A gripper beam is tilted through 90° by two air cylinders, and each cylinder's 25 mm wide rod eye pulls and pushes between two levers; this is the one nearer the middle. Taking the tilt shaft's axis as zero, the 25 mm shaft passes through it, the rod eye's 20 mm pin lies 110 mm behind and 89 mm above, and the lever stands on the flat top of a 60 mm square tube 56 mm below. The cylinder's peak force is 3.5 kN, shared by both levers. There are two in a machine, which makes 120 a year.

The lever takes 1.76 kN. At mid-tilt the force stands square to the full 141 mm between shaft and pin, so the moment is 249 N m.

It is a bent plate of 15 mm S235. The lower leg is 72 mm wide and stands square across the tube, with a weld seam along each face. Through the 25 mm shaft hole its section modulus is 12,400 mm³, so the stress is 20 MPa. The thickness also gives the pins a broad seat, so that the holes do not wear oval under a load that reverses at every tilt.

The upper part leans back to a round eye of 33 mm radius about the pin. The two bends have radii of 25 mm, so no sharp corner lies where the bending turns.

Outline and holes are laser cut; the holes are then reamed together with the other levers after welding.

The model, in CadQuery:

```python
"""Inner lever."""

import math
import cadquery as cq

PIN_D = 25
TILT_PIN = (110, 89)  # the rod end's pin, behind and above the tilt axis
LEVER_T = 15
LEVER_W = 72
LEVER_R = 33
CROSS_BAR_DROP = 56
TILT_PIN_D = 20


def tangent(point, centre, radius, side):
    """Where a line from the point touches the circle."""
    dx, dy = point[0] - centre[0], point[1] - centre[1]
    angle = math.atan2(dy, dx) + side * math.acos(radius / math.hypot(dx, dy))
    return centre[0] + radius * math.cos(angle), centre[1] + radius * math.sin(angle)


drop = CROSS_BAR_DROP

half = LEVER_W / 2
knee, throat = (-half, 22), (half, -8)
tip = (TILT_PIN[0] + LEVER_R * math.sqrt(0.5), TILT_PIN[1] + LEVER_R * math.sqrt(0.5))

lever = (
    cq.Workplane("XY")
    .moveTo(-half, -drop)
    .lineTo(half, -drop)
    .lineTo(*throat)
    .lineTo(*tangent(throat, TILT_PIN, LEVER_R, 1))
    .threePointArc(tip, tangent(knee, TILT_PIN, LEVER_R, -1))
    .lineTo(*knee)
    .close()
    .extrude(LEVER_T)
)
lever = lever.edges(
    cq.selectors.NearestToPointSelector((*knee, LEVER_T / 2))
    + cq.selectors.NearestToPointSelector((*throat, LEVER_T / 2))
).fillet(25)
lever = (
    lever.faces(">Z")
    .workplane(origin=(0, 0, 0))
    .hole(PIN_D)
    .pushPoints([TILT_PIN])
    .hole(TILT_PIN_D)
)

result = lever
```
